A prosthetic hand must keep its grip when the motor is off, so a roller lock sits on one of its gear shafts. Inside a fixed hardened ring of 18 mm bore and 4.1 mm width, your part turns with a 5 mm shaft that has a 4 mm square milled on it, its corners left round at 5 mm, and must wedge four rollers, 3 mm in diameter and 4 mm long, in two pairs pushed apart by springs of 2 mm outside diameter. It has to lock in both directions against 1.55 N m, and let go when two claws of the driving wheel push the rollers back and then bear on its sides; the lock is lightly oiled, and we build 500 a year.

Locking both ways takes four ramps, one for each roller, of which two work in either direction. I set the wedge angle at 9°. A roller then holds wherever friction exceeds tan 4.5° = 0.079, which lightly oiled steel should give.

At 1.55 N m each of the two working rollers carries 86 N along the ring, and so 86 / 0.079 = 1.1 kN across it. On a 4 mm long line that is about 2600 MPa of contact pressure. Only fully hard steel stands this, so the cam is 100Cr6, milled soft, hardened to 60 HRC and ground on the ramps.

Faces 10.6 mm apart leave 0.2 mm beside the springs. The other two, 8 mm apart, are flat for the claws. The square hole is 4.1 mm, so the cam floats and centres itself between the rollers.

The model, in FreeCAD:

```python
"""Lock cam. Wedges two rollers against the ring whichever way the fingers push back."""

import math
import FreeCAD as App
import Part
from FreeCAD import Vector

SQUARE, SQUARE_CORNER = 4, 0.6  # the shaft's drive square, and the corner radius of the hole for it
LOCK_RACE = 18
ROLLER = (3, 4)
ROLLER_ANGLE, WEDGE_ANGLE, CAM_SIZE, CAM_FLOAT = 30, 9, (10.6, 8), 0.05  # the cam floats on its square, and centres itself between the rollers
ROLLER_R = (LOCK_RACE - ROLLER[0]) / 2
CAM_REACH = ROLLER_R * math.cos(math.radians(WEDGE_ANGLE)) - ROLLER[0] / 2
CAM_SQUARE = SQUARE + 2 * CAM_FLOAT


def cam_outline(stock=0):
    slope, reach = math.radians(ROLLER_ANGLE - WEDGE_ANGLE), CAM_REACH + stock
    x, y = CAM_SIZE[0] / 2, CAM_SIZE[1] / 2
    end, side = (reach - x * math.cos(slope)) / math.sin(slope), (reach - y * math.sin(slope)) / math.cos(slope)
    half = [(side, -y), (x, -end), (x, end), (side, y)]
    points = [Vector(a, b, 0) for a, b in half + [(-a, -b) for a, b in half]]
    return Part.Face(Part.makePolygon(points + points[:1]))


cam = cam_outline().extrude(Vector(0, 0, ROLLER[1]))
hole = Part.makeBox(CAM_SQUARE, CAM_SQUARE, ROLLER[1], Vector(-CAM_SQUARE / 2, -CAM_SQUARE / 2, 0))
hole = hole.makeFillet(SQUARE_CORNER, [e for e in hole.Edges if e.BoundBox.ZLength > ROLLER[1] / 2])

result = cam.cut(hole)
Part.show(result)
```
